- Job: carries one lead-acid battery on a boat deck, stops it sliding, catches its drips and anchors two vertical hold-down bolts.
- Datum: deck plane, centre of the battery.
- Battery: 306 x 173 mm, up to 30 kg, its base 8 mm above the deck. It needs 5 to 8 mm of room on each side.
- Bolts: on the cross axis, 103.5 mm either side of centre. Thread 15 x 2 mm, running up 27.5 mm from the tip, with a plain 12.5 mm shank above it. The tip works between 0.5 and 20.4 mm above the deck.
- Deck fixing: No. 10 screws (4.83 mm) with washers, driven from above.
- Loads: 400 N level in any direction; 200 N up at each bolt, about 310 N when tightened hard, 600 N briefly.
- Room: 370 x 260 mm on deck.
- Salt water, acid, sun, knocks, -20 to 60 °C.
- 60,000 a year.

Acid, salt and knocks in the cold point to impact polypropylene, and 60,000 a year pays for an injection mould. The grade must be black and UV-stabilised, because plain polypropylene turns brittle in the sun.

The pan is 320.7 x 184.2 mm inside, with a 2.5 mm floor and drafted walls. Two pads and a cross band raise the battery to 8 mm, clear of drips. They are cored from below, because solid blocks would sink and cool slowly. Thin ribs tie the pads to the walls.

Each bolt gets a boss from 20 to 32 mm above the deck. At the highest setting 11.6 mm of bolt is in it. The thread has least hold at the lowest setting: it ends 28 mm above the deck, so 8 mm of it, four turns, is engaged. An arch below leaves the tip free to descend. Two splayed legs take the pull down to feet 3.5 mm thick, which end in gussets.

Eight 5.5 mm holes clear the screws. They lie outside the pan wall, so the pan can't leak through them. A small countersink leads each bolt in. The boss bores are threaded by unscrewing cores, which saves metal inserts.

The part in CadQuery (millimetres):

```python
"""Tray."""

import cadquery as cq
from math import atan2, cos, degrees, hypot, radians, tan

DRAFT = 1
REACH = 400  # carries an outline well past both ends of the tray
PAN_W, PAN_L, PAN_H, PAN_R = 184.2, 320.7, 32, 10.5
WALL, PAN_DRAFT, FLOOR_R, HEEL_R = 2.5, 2, 2.5, 5
RIM, LIP_OUT, LIP_H = 1.5, 3, 6
PAD_TOP = 8
PAD_W, PAD_L, PAD_Y, PAD_R, PAD_DRAFT, PAD_EDGE_R, PAD_ROOT_R = 121, 50, 80.5, 11, 10, 4, 1
BAND_W, BAND_DRAFT, BAND_R = 44, 20, 3
RIB, END_RIB_X, CORNER_RIB_TIP = 2.1, 25, (62, 113)
MARK_D, FOOT_MARK_D, MARK_DEPTH = 15, 8, 0.2  # ejector marks
MARK_X, MARK_YS, MIDDLE_MARKS, FOOT_MARK_X = 81.5, (50, 100), ((0, 42), (49, 38)), 108.5
SEAM_Y, SEAM_W, SEAM_H = 110, 0.6, 0.2  # fine seams across the floor
SPRUE_D = 5  # its stub props the band
FOOT_X, FOOT_Y, GUSSET_SPLAY, SHUT_DRAFT = 115.5, 73, 32, 3
FOOT_T = 3.5
FIX_D, FIX_X, FIX_YS = 5.5, 106.5, (38.5, 64)  # clearance holes for No. 10 pan-head screws
BOSS_W, BOSS_H, LEG_TOP, LEG_Y, LEG_R = 24.5, 12, 22, 25, 1.5
ARCH_W, ARCH_TOP_W = 47.5, 21.5
MOUTH_D = 15.5  # countersink that leads the bolt in
CORE_D, CORE_GRID = 3, (13.5, 18)  # cores each boss's corners from below
BOLT_X = 103.5
THREAD_D = 15
FLARE, FALL = tan(radians(PAN_DRAFT)), tan(radians(DRAFT))
RIM_X = PAN_W / 2 + (PAN_H - WALL) * FLARE + RIM
TOE_X = FOOT_X - FOOT_T * tan(radians(SHUT_DRAFT))
LIP_Z = PAN_H - LIP_H


def pan_outline(half_width, z):
    """The pan's plan at height z, grown evenly to that half width."""
    grow = half_width - PAN_W / 2
    plan = cq.Sketch().rect(PAN_W + 2 * grow, PAN_L + 2 * grow).vertices().fillet(PAN_R + grow)
    return plan.moved(cq.Location(cq.Vector(0, 0, z)))


def pan_body():
    """The pan as a solid, without its lip."""
    foot = PAN_W / 2 + WALL
    return (
        cq.Workplane("XY")
        .placeSketch(pan_outline(foot, 0), pan_outline(foot + LIP_Z * FLARE, LIP_Z))
        .loft(ruled=True)
        .faces("<Z").edges().fillet(HEEL_R)
    )


def band(width, z):
    """A bar with sloping sides across the pan, from z upward."""
    rise = PAD_TOP - WALL
    top = width / 2 - rise * tan(radians(BAND_DRAFT))
    return (
        cq.Workplane("YZ", origin=(-FOOT_X, 0, 0))
        .polyline([(-width / 2, z), (width / 2, z), (top, z + rise), (-top, z + rise)])
        .close()
        .extrude(2 * FOOT_X)
    )


def pads(inset, z, edge_r):
    """Both pads, drawn in by the inset, from z upward."""
    plan = cq.Sketch().rect(PAD_W - 2 * inset, PAD_L - 2 * inset).vertices().fillet(PAD_R - inset)
    pad = (
        cq.Workplane("XY", origin=(0, PAD_Y, z))
        .placeSketch(plan)
        .extrude(PAD_TOP - WALL, taper=PAD_DRAFT)
        .faces(">Z").edges().fillet(edge_r)
    )
    return pad.mirror("XZ", union=True)


def pan_room():
    """The room inside the pan, over the band and the pads."""
    room = (
        cq.Workplane("XY")
        .placeSketch(pan_outline(PAN_W / 2, WALL), pan_outline(PAN_W / 2 + PAN_H * FLARE, WALL + PAN_H))
        .loft(ruled=True)
        .cut(band(BAND_W, WALL))
    )
    room = room.edges("|X").filter(lambda e: abs(e.Center().y) < BAND_W).fillet(BAND_R)
    room = (
        room.faces().filter(lambda f: PAD_TOP + WALL < f.Center().z < PAN_H)
        .edges().filter(lambda e: e.Center().z < PAD_TOP + WALL)
        .fillet(FLOOR_R)
    )
    room = room.cut(pads(0, WALL, PAD_EDGE_R))
    return (
        room.edges()
        .filter(
            lambda e: e.Center().z < WALL + 0.01
            and abs(e.Center().x) < PAD_W / 2 + 1
            and abs(abs(e.Center().y) - PAD_Y) < PAD_L / 2 + 1
        )
        .fillet(PAD_ROOT_R)
    )


def hollows():
    # the arches under the bosses; and the coring of band, pads and bosses
    arches = (
        cq.Workplane("YZ", origin=(-FOOT_X, 0, 0))
        .polyline([(-ARCH_W / 2, 0), (ARCH_W / 2, 0), (ARCH_TOP_W / 2, PAN_H - BOSS_H), (-ARCH_TOP_W / 2, PAN_H - BOSS_H)])
        .close()
        .extrude(2 * FOOT_X)
        .cut(pan_body())
    )
    channel = band(BAND_W - 1.5 * WALL, 0).edges("|X and >Z").fillet(WALL / 2)
    cores = (
        cq.Workplane("XY", origin=(BOLT_X, 0, PAN_H - BOSS_H))
        .rarray(*CORE_GRID, 2, 2)
        .circle(CORE_D / 2)
        .extrude(BOSS_H - WALL, taper=DRAFT)
        .mirror("YZ", union=True)
    )
    return arches.union(channel).union(pads(WALL, 0, WALL / 2)).union(cores)


def foot_limit():
    """The drafted width over feet, legs and bosses."""
    top = FOOT_X - 2 * PAN_H * tan(radians(SHUT_DRAFT))
    return (
        cq.Workplane("XZ")
        .polyline([(-FOOT_X, 0), (FOOT_X, 0), (top, 2 * PAN_H), (-top, 2 * PAN_H)])
        .close()
        .extrude(REACH, both=True)
    )


def foot_bays(x, inset, z):
    """On each side, the space between the splayed gussets, from x outward and z upward."""
    splay = radians(GUSSET_SPLAY)
    rise = PAN_H + WALL

    def outline(grow):
        half = [
            (u, FOOT_Y - (inset - grow) / cos(splay) + (FOOT_X - u) * tan(splay))
            for u in (FOOT_X + WALL + grow, x - grow)
        ]
        return half + [(u, -v) for u, v in reversed(half)]

    bay = (
        cq.Workplane("XY", origin=(0, 0, z))
        .polyline(outline(0)).close()
        .workplane(offset=rise)
        .polyline(outline(rise * FALL)).close()
        .loft(ruled=True)
    )
    return bay.mirror("YZ", union=True)


def gussets():
    """Feet and gussets, drawn as seen along the pan."""
    half = [(FOOT_X, 0), (TOE_X, FOOT_T), (RIM_X, PAN_H)]
    return (
        cq.Workplane("XZ")
        .polyline(half + [(-x, z) for x, z in reversed(half)])
        .close()
        .extrude(REACH, both=True)
    )


# feet, gussets, pan and lip
lip = (
    cq.Workplane("XY")
    .placeSketch(pan_outline(RIM_X + LIP_OUT, LIP_Z), pan_outline(RIM_X, PAN_H))
    .loft(ruled=True)
)
tray = (
    gussets()
    .intersect(foot_bays(PAN_W / 2 - HEEL_R, 0, 0))
    .union(pan_body())
    .union(lip)
    .cut(foot_bays(RIM_X + (PAN_H - FOOT_T) * FALL, WALL, FOOT_T))
)

# bosses on splayed legs
knee = BOSS_W / 2 + (PAN_H - LEG_TOP) * FALL
leg = [(LEG_Y, FOOT_T), (knee, LEG_TOP), (BOSS_W / 2, PAN_H)]
legs = (
    cq.Workplane("YZ", origin=(-FOOT_X, 0, 0))
    .polyline(leg + [(-y, z) for y, z in reversed(leg)])
    .close()
    .extrude(2 * FOOT_X)
)
tray = tray.union(legs)
tray = (
    tray.edges()
    .filter(lambda e: RIM_X < abs(e.Center().x) < RIM_X + 1 and abs(e.Center().y) < LEG_Y)
    .fillet(LEG_R)
)
tray = tray.intersect(foot_limit()).cut(pan_room()).cut(hollows())

# ribs from the pads to the walls, and in from the corners
rib_x, rib_y = PAN_W / 2 + WALL / 5, PAN_L / 2 + WALL / 5
corner = PAN_R * (1 - cos(radians(45)))
ribs = cq.Workplane("XY")
for (x0, y0), (x1, y1) in (
    ((PAD_W / 2 - 2 * WALL, PAD_Y), (rib_x, PAD_Y)),
    ((END_RIB_X, PAD_Y + PAD_L / 2 - 2 * WALL), (END_RIB_X, rib_y)),
    (CORNER_RIB_TIP, (rib_x - corner, rib_y - corner)),
):
    rib = (
        cq.Workplane("XY")
        .rect(hypot(x1 - x0, y1 - y0), RIB)
        .extrude(PAD_TOP - WALL, taper=DRAFT)
        .rotate((0, 0, 0), (0, 0, 1), degrees(atan2(y1 - y0, x1 - x0)))
        .translate(((x0 + x1) / 2, (y0 + y1) / 2, WALL))
    )
    ribs = ribs.union(rib)
ribs = ribs.mirror("YZ", union=True).mirror("XZ", union=True)
tray = tray.union(ribs.cut(hollows()))

# sprue stub, seams and ejector marks
stub_h = PAD_TOP - WALL
stub = cq.Workplane(obj=cq.Solid.makeCone(SPRUE_D / 2 - stub_h * FALL, SPRUE_D / 2, stub_h))
seams = (
    cq.Workplane("XY", origin=(0, 0, WALL))
    .pushPoints([(0, SEAM_Y), (0, -SEAM_Y)])
    .rect(PAN_W, SEAM_W)
    .extrude(SEAM_H)
)
floor_spots = [(s * MARK_X, t * y) for y in MARK_YS for s in (1, -1) for t in (1, -1)]
floor_spots += [(s * x, s * y) for x, y in MIDDLE_MARKS for s in (1, -1)]
floor_marks = (
    cq.Workplane("XY", origin=(0, 0, WALL))
    .pushPoints(floor_spots)
    .circle(MARK_D / 2)
    .extrude(-MARK_DEPTH)
)
foot_marks = (
    cq.Workplane("XY", origin=(0, 0, FOOT_T))
    .rarray(2 * FOOT_MARK_X, sum(FIX_YS), 2, 2)
    .circle(FOOT_MARK_D / 2)
    .extrude(-MARK_DEPTH)
)
band_marks = (
    cq.Workplane("XY", origin=(0, 0, PAD_TOP))
    .pushPoints([(MARK_X, 0), (-MARK_X, 0)])
    .circle(MARK_D / 2)
    .extrude(-MARK_DEPTH)
)
tray = tray.union(stub).union(seams).cut(floor_marks).cut(foot_marks).cut(band_marks)

# fixing holes and bolt threads
top = cq.Workplane("XY", origin=(0, 0, PAN_H))
for y in FIX_YS:
    tray = tray.copyWorkplane(top).rarray(2 * FIX_X, 2 * y, 2, 2).hole(FIX_D)
tray = (
    tray.copyWorkplane(top)
    .pushPoints([(BOLT_X, 0), (-BOLT_X, 0)])
    .cskHole(THREAD_D, MOUTH_D, 90)
)

result = tray
```
